The computer's plugs and the monitor's cables are reached from the left of a test cabinet. We need a panel that closes this side and that one person can take off while the operator's arm, mounted further forward, stays in place.

Measured from the cabinet's front face and from the top of its floor sheet, the opening runs from 250 mm, where the arm's own panel ends, to 940 mm at the rear post. It is 1,718 mm high. Along its top and bottom lie beams 58 mm high, with M5 threads at 300 and 880 mm from the front, 29 and 1,689 mm up. The panel rests on their outer faces. Four horizontal frame members cross the opening, their edges 12 mm inside those faces.

An earth lead ends on a weld stud inside, 880 mm from the front and 379 mm up. Cooling air must pass from front to rear, and no finger may get in. Indoor use, 120 a year.

One person has to lift this panel away, so it is a single skin of 1.2 mm steel: 0.686 x 1.716 x 1.2 x 7.85 = 11 kg without its lips. It is laser-cut, folded, and powder-coated once the earth stud is on.

At 686 x 1,716 mm it leaves 2 mm to the arm's panel and to the rear post, and 1 mm at top and bottom.

The two upright edges are folded in by 12 mm to stiffen the long sheet. Measured from the outside, this stops the lips 1.2 mm short of the frame members that cross behind them. The lips are 1,590 mm long and end 6 mm clear of the beams, so the skin lies flat on these.

Four 6.6 mm holes take the M5 screws, with 0.8 mm of play all round for the welded frame's tolerance. There are no vents, because air entering here would bypass the equipment.

The part in OpenSCAD (millimetres):

```openscad
// Left side. Comes off with the arm in place, for the computer's plugs and the monitor's cables
// Origin on its outer face, 500 behind the cabinet's front face and 859 above the top of the floor sheet; x points into the cabinet, y to the rear, z up

$fn = 96;
eps = 0.01;

FRAME_T = 2;
SKIN_T = 1.2;
CLEAR_M6 = 6.6;
BASE_Z = 100;
TOP_Z = 1822;
DEPTH = 1000;
FLOOR_Z = BASE_Z + FRAME_T;
ROOF_Z = TOP_Z - FRAME_T;
POST_D = 60;
BEAM_H = 58;
SIDE_SCREW_YS = [-200, 380];
SIDE_LIP = [12, 1590];  // height, length
SIDE_GAP = 2;
SIDE_HALF = DEPTH / 2 - POST_D - SIDE_GAP;
SIDE_SPLIT = -250;  // the left side parts behind the arm
SIDE_SCREW_Z = (ROOF_Z - FLOOR_Z - BEAM_H) / 2;

front = SIDE_SPLIT + SIDE_GAP;
back = SIDE_HALF;

function arc(centre, r, from, to, steps = $fn / 4) =
    [for (i = [0:steps])
        let (a = from + (to - from) * i / steps)
        centre + r * [cos(a), sin(a)]];

// Section of a flange whose outside is at x = reach; inner radius t
module folded(t, reach, high) {
    bend = 2 * t;
    centre = [reach - bend, bend];
    polygon(concat(
        [[reach - 2 * bend, 0]],
        arc(centre, bend, -90, 0),
        [[reach, high], [reach - t, high]],
        arc(centre, t, 0, -90),
        [[reach - 2 * bend, t]]
    ));
}

// Sheet with its outside on z = 0 and side flanges of [height, length] along +z
module pan(wide, long, t, sides) {
    bend = 2 * t;
    linear_extrude(t)
        square([wide - 2 * bend, long], center = true);
    for (turn = [0, 180])
        rotate([0, 0, turn])
            rotate([90, 0, 0])
                linear_extrude(sides[1], center = true)
                    folded(t, wide / 2, sides[0]);
}

difference() {
    translate([0, (front + back) / 2, 0])
        rotate([90, 0, 90])
            pan(back - front, ROOF_Z - FLOOR_Z - SIDE_GAP, SKIN_T, SIDE_LIP);

    for (y = SIDE_SCREW_YS, z = [-SIDE_SCREW_Z, SIDE_SCREW_Z])
        translate([-eps, y, z])
            rotate([90, 0, 90])
                cylinder(d = CLEAR_M6, h = SKIN_T + 2 * eps);
}
```
